A conductor has to carry 600 W of 13.56 MHz bias, about 14 A into 3 ohms, from a rod under a wafer platen to a lug inside the matching unit at its left; all of these move together, and 30 are needed a year. From the platen's axis and the rod's lower end, the 10 mm rod has an M5 thread 47 mm behind the axis, and the 20 mm wide lug offers an upright face with an M5 screw 150 mm left, 27.5 mm behind and 45 mm down. At least 15 mm of air must remain to earthed metal: 20 mm pillars 88 mm left, at 70 mm behind and 20 mm in front of the axis; a 36 mm square cylinder on the axis; and a wall 110 mm left, whose opening is 120 mm wide and 110 mm high, centred 27.5 mm behind and 40 mm down.

At 13.56 MHz current flows in a skin of some 0.02 mm, so surface counts and not section. I take a flat copper strap 20 mm wide, as wide as the lug, with 8 micrometres of silver to keep its surface and contacts from oxidising. The 2 mm thickness lets it hold its shape between two screws.

Run straight from the rod, it would pass the rear pillar with only 3 mm of air. It therefore shifts 19.5 mm sideways in its own plane, with rounded corners, before it reaches the pillars. That leaves 22.5 mm to the nearer pillar, 19 mm to the cylinder and 15 mm to the top of the wall's opening.

Beyond the wall one square bend turns it down for 55 mm, so that its end lies flat against the lug. Both ends have 5.5 mm holes for M5. The sideways shift is laser-cut, so one fold is enough.

CAD program (FreeCAD, mm):

```python
"""Bias strap. From under the bias rod, clear of the earthed pillar, and down inside the lower match; z = 0 is the rod's end."""

import math

import FreeCAD as App
import Part
from FreeCAD import Vector

UP = Vector(0, 0, 1)
LEFT = Vector(-1, 0, 0)
RIGHT = Vector(1, 0, 0)
CLEAR = {3: 3.4, 4: 4.5, 5: 5.5, 6: 6.6, 8: 9, 10: 11, 16: 16.5, 20: 20.5, 22: 22.5}
SHEET = 2
SERVICE_R = 47
TAIL_Z = 775
YOKE_Y = (-143, 158)
BIAS_WINDOW_AT = (sum(YOKE_Y) / 2 + 20, TAIL_Z - 40)
BIAS_STRAP_END = (-150, 730)
STRAP_W = 20


def profile(points):
    """A closed outline; a third number rounds that corner."""
    corners = [Vector(point[0], point[1], 0) for point in points]
    bends = []
    for i, corner in enumerate(corners):
        if len(points[i]) < 3:
            bends.append([corner])
            continue
        r = points[i][2]
        back = (corners[i - 1] - corner).normalize()
        ahead = (corners[(i + 1) % len(corners)] - corner).normalize()
        half = back.getAngle(ahead) / 2
        reach = r / math.tan(half)
        middle = (back + ahead).normalize() * (r / math.sin(half) - r)
        bends.append([corner + back * reach, corner + middle, corner + ahead * reach])
    edges = []
    for i, bend in enumerate(bends):
        edges.append(Part.LineSegment(bends[i - 1][-1], bend[0]).toShape())
        if len(bend) == 3:
            edges.append(Part.Arc(*bend).toShape())
    return Part.Face(Part.Wire(edges))


def drill(shape, places, d, depth):
    """Holes that go in against each place's way; a tapped hole has its thread's major diameter."""
    return shape.cut([Part.makeCylinder(d / 2, depth, point, way * -1) for point, way in places])


(x, z), y, w = BIAS_STRAP_END, BIAS_WINDOW_AT[0], STRAP_W / 2

flat = profile([
    (w, SERVICE_R + w, 5), (-32, SERVICE_R + w, 30), (-66, y + w, 10), (-80, y + w),
    (-80, y - w), (-60, y - w, 30), (-26, SERVICE_R - w, 10), (w, SERVICE_R - w, 5),
]).extrude(UP * SHEET)
flat.translate(UP * -SHEET)

# Sheet folded with an inside radius of one thickness
end = z - w - TAIL_Z
fold = profile([
    (-80, 0), (x, 0, 2 * SHEET), (x, end),
    (x + SHEET, end), (x + SHEET, -SHEET, SHEET), (-80, -SHEET),
]).extrude(UP * STRAP_W)
fold.Placement = App.Placement(Vector(0, y + w, 0), App.Rotation(RIGHT, 90))

strap = flat.fuse(fold).removeSplitter()
strap = drill(strap, [(Vector(0, SERVICE_R, 0), UP), (Vector(x, y, z - TAIL_Z), LEFT)], CLEAR[5], SHEET)

result = strap
Part.show(result)
```
